- Open tray for hand tools, carried above the right-hand wheels of a bomb disposal robot.
- Datum: x = 0 on the hull's side, outward; y = 0 at the hull's middle; z = 0 on top of the brackets.
- It rests on two shelf brackets, each 36 wide, at y = ±124, with M5 threads at x = 50 and 200.
- Room: x from 0 to 247, where the tyres end, so that doorways stay passable.
- Load: 10 kg of tools, jolted on stairs.
- Rain must run out.
- 100 a year.

At this number a folded sheet beats anything that needs a tool of its own. I laser the blank from 2 mm 5052-H32, which folds without cracking, and turn up four walls.

The tray is 232 mm wide and stands from x = 14 to 246, just inside the tyres' outer face. It is 320 mm long, so it overhangs both brackets, and 52 mm deep. The walls keep tools in and also stiffen the floor between the brackets, which are 248 mm apart.

Short ears on the end walls close the corners to a 0.4 mm gap, so no welding is needed. The bend reliefs leave an opening of about 5 mm at the foot of each corner, and rain drains there. Four 5.5 mm holes in the floor match the brackets' M5 threads.

CAD program (CadQuery, mm):

```python
"""Tool tray.

The origin is the middle of the floor's underside, which lies at x = 130, y = -5, z = 0 from the brief's datum.
HULL_X and TRAY_AT are measured from the robot's middle and the ground.
"""

import cadquery as cq

CLEAR = {2: 2.4, 3: 3.4, 4: 4.5, 5: 5.5, 6: 6.6, 8: 9, 10: 11}

HULL_X = 120
BRACKET_Y = 124
SHEET = 2
TRAY_W, TRAY_L, TRAY_H, TRAY_AT = 232, 320, 52, (250, -5, 356)
TRAY_BOLTS = (50, 200)


def channel(plane, width, height, t):
    return (
        cq.Workplane(plane)
        .moveTo(-width / 2, height)
        .lineTo(-width / 2, 2 * t)
        .tangentArcPoint((2 * t, -2 * t))
        .lineTo(width / 2 - 2 * t, 0)
        .tangentArcPoint((2 * t, 2 * t))
        .lineTo(width / 2, height)
        .lineTo(width / 2 - t, height)
        .lineTo(width / 2 - t, 2 * t)
        .tangentArcPoint((-t, -t))
        .lineTo(2 * t - width / 2, t)
        .tangentArcPoint((-t, t))
        .lineTo(t - width / 2, height)
        .close()
    )


CORNER_GAP, RELIEF = 0.4, 1


def folded_pan(w, l, h, t=SHEET):
    """Four walls folded up from a floor on z = 0, bend radius t; ears on the y walls close the corners."""
    z0 = 2 * t + RELIEF
    x_walls = (
        cq.Workplane("XY", origin=(0, 0, z0))
        .pushPoints([((t - w) / 2, 0), ((w - t) / 2, 0)])
        .rect(t, l - 2 * (t + CORNER_GAP))
        .extrude(h - z0)
    )
    y_walls = (
        cq.Workplane("XY", origin=(0, 0, z0))
        .pushPoints([(0, (t - l) / 2), (0, (l - t) / 2)])
        .rect(w - t, t)
        .extrude(h - z0)
    )
    return (
        channel("XZ", w, h, t)
        .extrude(l / 2 - 2 * t - RELIEF, both=True)
        .union(channel("YZ", l, h, t).extrude(w / 2 - 2 * t - RELIEF, both=True))
        .union(x_walls)
        .union(y_walls)
    )


bolts = [
    (HULL_X + x - TRAY_AT[0], y - TRAY_AT[1])
    for x in TRAY_BOLTS
    for y in (-BRACKET_Y, BRACKET_Y)
]

result = folded_pan(TRAY_W, TRAY_L, TRAY_H).cut(
    cq.Workplane("XY").pushPoints(bolts).circle(CLEAR[5] / 2).extrude(SHEET)
)
```
